The tool motor's plug sits in an opening in the side of the wrist barrel. Cover it, so that it can be reached but no weld dust gets in.

Take distances from the barrel's axis and downward from the tilt axis. The barrel is 69 mm across, with a flat milled 31 mm from its axis, from 37.5 to 101.5 mm down. The opening is 14 mm wide and runs from 45 to 77 mm down. The barrel is made of two pieces that meet at 79 mm, where a gap of 0.1 mm stays open all round. M3 threads are at 58 mm down, 11.5 mm to each side, and at 89 mm down on the centre line. The plug stays below the flat.

The wrist tilts 110 degrees each way, and beyond 53 mm from the barrel's axis a cover would come close to the forearm. A sponge seal lies on the flat and works at 1 mm. 200 a year.

A small five-sided box does it: 32 mm wide, 63 mm long, from 38 to 101 mm below the tilt axis. It spans the joint between the two barrel pieces, so one seal lies on both. The seal can't close the joint itself: its 0.1 mm gap runs on under the sponge and would let dust into the box. So the lower piece's rim gets a bead of neutral-cure silicone sealant just before the two pieces are screwed together. It fills the gap all round, and is wiped flush with the flat. Whoever parts the pieces later cleans it off and lays a new bead. The box is printed in PA12 with 2 mm walls, as 200 a year pay for no mould.

The outer face is 48 mm from the axis, 5 mm inside the limit. Its edges have a 3 mm radius, and the end toward the tilt axis slopes at 45 degrees.

Three screws sit in pockets with their seats 10 mm above the flat. A 5.5 mm foot under each lands on the metal and sets the seal's 1 mm.

The weak spot is the width. The flat is only 2 × √(34.5² − 31²) = 30.3 mm wide, so each long wall has about 1.1 mm of metal to press the seal against.

The part in CadQuery (millimetres):

```python
"""Wrist box."""

import cadquery as cq

SPONGE = 1  # the barrel's joint runs on under it, and is filled with silicone sealant
COVER_FOOT = 5.5
BOX_HALF, BOX_OUT, BOX_FROM, BOX_TO = 16, 48, 38, 101
BOX_SCREWS, BOX_SEAT, BOX_FLAT = [(-11.5, -58), (11.5, -58), (0, -89)], 41, 31


def wrist_box_form(wall=0):
    foot = BOX_FLAT + SPONGE - bool(wall)
    out, slope = BOX_OUT - wall, -BOX_FROM - 12 - wall / 2
    box = (
        cq.Workplane("YZ", origin=(foot, 0, -(BOX_FROM + BOX_TO) / 2))
        .rect(2 * (BOX_HALF - wall), BOX_TO - BOX_FROM - 2 * wall)
        .extrude(out - foot)
        .edges("|X")
        .fillet(4.5 - wall)
        .faces(">X")
        .edges()
        .fillet(3 - wall)
    )
    corner = (
        cq.Workplane("XZ")
        .polyline([(out + 5, slope - 5), (out + 5, slope + 20), (out - 20, slope + 20)])
        .close()
        .extrude(BOX_HALF + 1, both=True)
    )
    return box.cut(corner)


def at_screws(x):
    return cq.Workplane("YZ", origin=(x, 0, 0)).pushPoints(BOX_SCREWS)


# A shell with a boss and a sunk seat for each screw
rim = BOX_FLAT + SPONGE
bosses = at_screws(rim).circle(4.6).extrude(40)
room = wrist_box_form(2).cut(bosses)
feet = at_screws(rim - SPONGE).circle(COVER_FOOT / 2).extrude(SPONGE + 0.5)

box = (
    wrist_box_form()
    .cut(room)
    .union(feet)
    .cut(at_screws(BOX_SEAT).circle(3.1).extrude(40))
    .cut(at_screws(BOX_SEAT).circle(1.7).extrude(-20))
)

result = box
```
